Two hydraulic cylinders lie side by side on a forklift's boom and pull a chain that swings the forks. They need a common mount on the boom's steel deck.

Distances are back from the forks' pivot, and up from the deck.
- The cylinders' axes are 65.1 mm each side of the middle, 78 mm up. The barrels are 60 mm in diameter.
- Each barrel has an inward lug, 26 mm thick, with its underside 65 mm up. Two M16 screws hold it, 19 mm from the middle, at 335 and 480 mm back. They reach 26 mm below the lug.
- A 30 mm deep block for the chain's adjusting screws must stand in front of the lugs, with its front at 255 mm.
- One cylinder pulls at a time, forward, with up to 25 kN.
- The deck is free to 515 mm back.
- 60 a year.

The lugs sit 65 mm above the deck, and a solid bar fills that height in one piece. The barrels leave 70.2 mm between them, so the bar is 70 mm wide.

It is 250 mm long, from 255 to 505 mm behind the pivot. That covers all four screws and gives the adjusting block a place at the front end. The length also steadies it: 25 kN at 78 mm up makes 2.0 kN m, which lifts one end with only about 8 kN over 250 mm of weld.

The four M16 threads are cut straight into the bar. The screws engage 26 mm, 1.6 diameters, so nuts under the deck are not needed.

S355 is sawn from bar, drilled and tapped, then welded down. A folded or built-up bracket would need more seams and still want thick bosses for the threads.

CAD program (FreeCAD, mm):

```python
"""Cylinder seat.

The origin is the middle of its underside, on the deck, 380 behind the forks' pivot; y points forward to the pivot, z up.
The constants are places in the truck, where the pivot is at y = 1600 and the deck's top at z = 4335.
"""

import FreeCAD as App
import Part
from FreeCAD import Vector

BOOM_DECK = 4335
WEB_Y = 1085
SWING_Z = 4413
SWING_FEET = (1120, 1265)
SWING_BOLT_X = 19
JACK_Y = 1315
JACK_T = 30
SIDES = (-1, 1)


def holes(d, points, depth):
    return [Part.makeCylinder(d / 2, depth + 2, Vector(x, y, -1)) for x, y in points]


def about(centre, points):
    return [(centre[0] + a, centre[1] + b) for a, b in points]


def both_sides(points):
    return [(s * a, b) for s in SIDES for a, b in points]


SWING_LUG = 26
SEAT_H, SEAT_SCREWS = SWING_Z - SWING_LUG / 2 - BOOM_DECK, both_sides([(SWING_BOLT_X, y) for y in SWING_FEET])
SEAT_Y, SEAT_W = (WEB_Y + 10, JACK_Y + JACK_T), 70
length = SEAT_W
width = SEAT_Y[1] - SEAT_Y[0]
t = SEAT_H
bores = [(16, about((0, -sum(SEAT_Y) / 2), SEAT_SCREWS))]

plate = Part.makeBox(length, width, t, Vector(-length / 2, -width / 2, 0))
for d, points in bores:
    plate = plate.cut(holes(d, points, t))

result = plate
Part.show(result)
```
